A hydraulic damper sits in a hole in the end of a steel piston, and something has to keep it there. Taking the piston's end face as datum, the damper's front face is 7.5 mm down. The damper is 12 mm across, and its axis lies 1 mm off the piston's. Its rod has a tip 4.2 mm across and stands out 12 mm beyond the end face, so the part must go on over it.

Ahead of the damper the piston is threaded M16x1 to a depth of 9.3 mm. The end face strikes a flat stop, so nothing may stand above it. Braking pushes the damper into its hole; outward there is only the light pull of handling and vibration. It works in greased air at 6 bar. Yearly need: 3,000.

Since braking force never reaches this part, a plain threaded ring of free-cutting steel is enough. It is turned from bar, broached and blackened.

The ring is M16x1 and 5 mm long. Screwed down on the damper's face it ends 2.5 mm below the piston's end, well clear of the stop.

The rod stands in the way of a solid key, so the drive is a hexagon right through, 10 mm across flats, turned with a hollow key that passes over the rod. The tip reaches 3.1 mm from the ring's axis and the flats lie at 5 mm, which leaves 1.9 mm for the key's wall. Because the damper is off centre, the ring bears mainly on one side of its face, by up to 2 mm. That is enough to hold the damper, but it does not keep the ring from unscrewing: each braking stroke presses the damper back and eases the clamp, and after two and a half turns the ring would meet the stop. So its thread is degreased and gets medium threadlocker. Both ends are chamfered, so it goes in either way round.

CAD program (CadQuery, mm):

```python
"""Damper retainer. Threaded ring that clamps the damper on the floor of its hole; a hollow hexagon key goes over the rod to turn it.

Origin in the face that lies on the damper, 7.5 mm below the piston's end face; z points out of the piston."""

import math

import cadquery as cq

LEAD = 0.5  # chamfer at both ends
RETAINER_M = 16
RETAINER_L = 5
RETAINER_AF = 10

hexagon = (
    cq.Workplane("XY")
    .polygon(6, RETAINER_AF / math.cos(math.pi / 6))
    .extrude(RETAINER_L)
)

retainer = (
    cq.Workplane("XY")
    .circle(RETAINER_M / 2)
    .extrude(RETAINER_L)
    .edges("%CIRCLE")
    .chamfer(LEAD)
    .cut(hexagon)
)

result = retainer
```
